Job: close the tail end of a robot's level linear module, and the gap above it where the top cover stops short.

Take x from the centre line, y from the end of the base into the module, and z from the underside.

- The base's end is 160 wide and 66 high. It has M3 threads at x = ±15.5, z = 7 and z = 20.
- The top cover starts at y = 16. It is 133 wide, its top is at z = 95 across the middle, and its sides slope down to z = 83.
- After a crash into its bumpers the slider can come to y = 17. Nothing of the cap may reach that far.

The cap carries no load but gets knocked by hands and trays. It is the face that customers see. Indoor use, 10 to 40 °C. We build 500 robots a year with one each.

A closed shell with a visible face suits moulded ABS, and I shape it for a plain two-plate mould without slides.

A shallow tray, 6 mm deep, covers the base's end. A boss stands 11.5 mm out and runs back over the base to y = 16, where it meets the cover and stays 1 mm clear of the slider. The mould therefore parts at two levels. The step between them leans 3 degrees, which is 0.8 mm in 16, so that the halves close without rubbing. Other walls have 1 degree of draft.

Side walls are 2.5 mm thick. The front is crowned by 2 mm and carries five shallow grooves that fade out toward the sides.

The back of the front follows the crown at 2.5 mm, so that the wall is even. A flat back would leave 4 mm in the middle and only about 2 mm at the sides, and the thick middle would be likely to sink and warp on the face that customers see. The grooves are 0.7 mm deep, which leaves 1.8 mm behind them; at 1.6 mm deep they would leave only 0.9 mm. Under the top the core rises by 1 mm, out to x = ±31, which leaves 2.5 mm there instead of 3.5 mm. It slopes back down by x = ±33, to keep 2.2 mm under the recesses beside the top, and ends 1.5 mm short of the core's floor, clear of the rounding there.

Four M3 screws sit in two notches, 9 mm wide and open at the bottom, on seats 2 mm thick.

The model, in CadQuery:

```python
"""X cap."""

import math
import cadquery as cq

SIDES = (-1, 1)
CLEAR = {3: 3.4, 4: 4.5, 5: 5.5, 6: 6.6}  # ISO 273, medium


def row(first, pitch, count):
    return [first + pitch * k for k in range(count)]


def pairs(points):
    """Each point and its image across x = 0."""
    return [(side * p[0], *p[1:]) for p in points for side in SIDES]


def both(half, middle=()):
    """A whole outline from its right half. A corner is (x, y) or (x, y, radius)."""
    return [*half, *middle, *[(-p[0], *p[1:]) for p in reversed(half)]]


BLOCK_DOWEL_X = 15.5


class X:
    half = 80
    side = 66
    top = 95
    cover_start = 16


X_WEB = BLOCK_DOWEL_X
X_CAP_SCREWS = pairs([(X_WEB, 7), (X_WEB, 20)])
CAP_WALL, CAP_DRAFT, CAP_FILLET = 2.5, 1, 0.6


class X_CAP:
    tray = both([(X.half, 0, 5), (X.half, X.side - 2.5, 1), (X.half - 3, X.side + 0.5, 1)])
    tray_depth = 6
    step = X.side + 0.5
    lean = 3  # of the boss's lower edges behind y = 0, where the mould's halves shut on each other
    boss = both([(68, 26, 3), (68, 83, 3), (37.5, 95, 1), (36.5, 94.2), (34, 94.2), (33, X.top + 0.5)])
    room = both([(65.5, 28.5, 1.5), (65.5, 81.2, 1.5), (36.5, 92)])
    rise = both([(39, 89), (31, 93)])
    depth = 11.5
    crown = 2
    half = 68
    ribs = row(42, 9.5, 5)
    rib_w = 3.5
    rib_depth = 0.7
    notch_w = 9
    notch_top = 27
    seat = 2


def corners(points):
    """Each corner of an outline as one point, or as the start, middle and end of its rounding."""
    for before, point, after in zip([points[-1], *points], points, [*points[1:], points[0]]):
        at, radius = cq.Vector(*point[:2]), point[2] if len(point) > 2 else 0
        if not radius:
            yield [at]
            continue
        come, go = ((cq.Vector(*p[:2]) - at).normalized() for p in (before, after))
        half = math.acos(come.dot(go)) / 2
        back = radius / math.tan(half)
        yield [at + come * back, at + (come + go).normalized() * (radius / math.sin(half) - radius), at + go * back]


def outline(points, y):
    """A closed section of the module at y."""
    bends = list(corners(points))
    start = bends[0][-1]
    section = cq.Workplane("XZ", origin=(0, y, 0)).moveTo(start.x, start.y)
    for bend in [*bends[1:], bends[0]]:
        section = section.lineTo(bend[0].x, bend[0].y)
        if len(bend) == 3:
            section = section.threePointArc((bend[1].x, bend[1].y), (bend[2].x, bend[2].y))
    return section.wire().val()


def prism(points, start, end):
    """Extrudes a section along y, with the mould's draft."""
    section = outline(points, start)
    inset = abs(end - start) * math.tan(math.radians(CAP_DRAFT))
    narrow = section.offset2D(-inset, "intersection")[0].moved(cq.Location((0, end - start, 0)))
    return cq.Workplane(obj=cq.Solid.makeLoft([section, narrow], True))


def crown_radius(cap):
    return (cap.half**2 + cap.crown**2) / (2 * cap.crown)


def crown(cap, inset=0):
    """The cylinder that crowns the face of a cap across its module."""
    r = crown_radius(cap)
    return cq.Workplane("XY", origin=(0, r - cap.depth, -10)).circle(r - inset).extrude(120)


def grooves(cap):
    """The grooves between a cap's ribs."""
    face, floor = -cap.depth - 0.1, cap.rib_depth - cap.depth
    section = cq.Workplane("YZ")
    for z in cap.ribs:
        section = section.polyline(
            [(face, z - cap.rib_w / 2), (floor, z - 0.6), (floor, z + 0.6), (face, z + cap.rib_w / 2)]
        ).close()
    return section.extrude(cap.half, both=True)


def overhang(height, draft):
    """What lies behind a cap, under a face that reaches over its module; with that face's draft."""
    reach = 40
    return (
        cq.Workplane("YZ")
        .polyline([(0, -reach), (reach, -reach), (reach, height + reach * math.tan(math.radians(draft))), (0, height)])
        .close()
        .extrude(X.half + reach, both=True)
    )


def cap_notch(x, grow=0):
    half = X_CAP.notch_w / 2 + grow
    return [(x - half, -3), (x + half, -3), (x + half, X_CAP.notch_top + grow, half - 0.5), (x - half, X_CAP.notch_top + grow, half - 0.5)]


def core(points, start, end, cap=None):
    """A drafted boss of the mould's core, rounded at its floor. If a cap is given, the floor follows its crown."""
    boss = prism(points, start, end)
    if cap:
        boss = boss.intersect(crown(cap, CAP_WALL))
    return boss.faces("<Y").edges().fillet(CAP_FILLET)


def x_cap_room():
    """What the mould's core fills."""
    floor = CAP_WALL - X_CAP.depth  # in the middle, where it is deepest
    room = (
        core(X_CAP.room, X.cover_start, -X_CAP.depth, X_CAP)
        .union(prism(X_CAP.rise, X.cover_start, floor + 1.5))  # under the top; ends clear of the floor's rounding
        .union(core(both([(X.half - CAP_WALL, CAP_WALL, 2.5), (X.half - CAP_WALL, X.side - 2, 2.5)]), 0, CAP_WALL - X_CAP.tray_depth))
    )
    for side in SIDES:
        room = room.cut(prism(cap_notch(side * X_WEB, 2.2), floor - 0.5, 0))
    return room


def x_cap_holes():
    return (
        cq.Workplane("XZ", origin=(0, -X_CAP.seat, 0))
        .pushPoints(X_CAP_SCREWS)
        .circle(CLEAR[3] / 2)
        .extrude(-X_CAP.seat - 1)
    )


cap = (
    prism(X_CAP.boss, X.cover_start, -X_CAP.depth)
    .cut(overhang(X_CAP.step, X_CAP.lean))
    .intersect(crown(X_CAP))
    .cut(grooves(X_CAP))
    .union(prism(X_CAP.tray, 0, -X_CAP.tray_depth))
    .cut(x_cap_room())
)
for side in SIDES:
    cap = cap.cut(prism(cap_notch(side * X_WEB), -X_CAP.depth, -X_CAP.seat))
cap = cap.cut(x_cap_holes())

result = cap
```
